In the winch of a grill, this wheel is clamped between two friction washers of 84 mm diameter and turns on a 30 mm sleeve; a pawl blocks it when the cook lets go. Seen from the wheel's axis, the pawl's pivot lies 35 mm to the front and 90 mm up, and its flat nose, 9.5 mm thick, bears about 50 mm out, on the rear side, 64 degrees above the horizontal. The load turns the wheel's top toward the front with up to 31 N m. The chains wind at 52.5 mm radius, and the grate may drop 25 mm at most before the pawl catches. The yearly need is 150, for use outdoors.

Eighteen teeth make each step 2π x 52.5 / 18 = 18 mm of grate travel, inside the 25 mm allowed.

- **Teeth:** they run from 47 to 55 mm radius, so the washers, at 42 mm, never reach them. The holding face stands square to the line from the pawl's pivot. The force passes about 1 mm from the pivot, and friction easily keeps the pawl in.
- **Load:** 31 N m / 0.050 m = 620 N on a face of 8.2 x 4.76 mm, or 16 MPa.
- **Plate:** 4.76 mm stainless 304, laser-cut and tumbled. The pawl overlaps it by 2.4 mm on either side, which allows for side play.
- **Bore:** 30.3 mm runs free on the sleeve when the brake is eased.

CAD program (CadQuery, mm):

```python
"""Ratchet wheel."""

from math import cos, radians, sin
import cadquery as cq

PLATE = 4.76
SLEEVE_D = 30
TEETH, TIP_R, ROOT_R, CATCH = 18, 55, 47, 65  # CATCH: angle of the tooth face that the pawl holds


def polar(r, angle):
    return r * cos(radians(angle)), r * sin(radians(angle))


tooth = (TIP_R, -3.5), (TIP_R, -2), (ROOT_R, 0)
wheel = (
    cq.Workplane("YZ")
    .polyline([polar(r, CATCH + k * 360 / TEETH + angle) for k in range(TEETH) for r, angle in tooth])
    .close()
    .moveTo(0, 0)
    .circle(SLEEVE_D / 2 + 0.15)
    .extrude(PLATE)
)

result = wheel
```
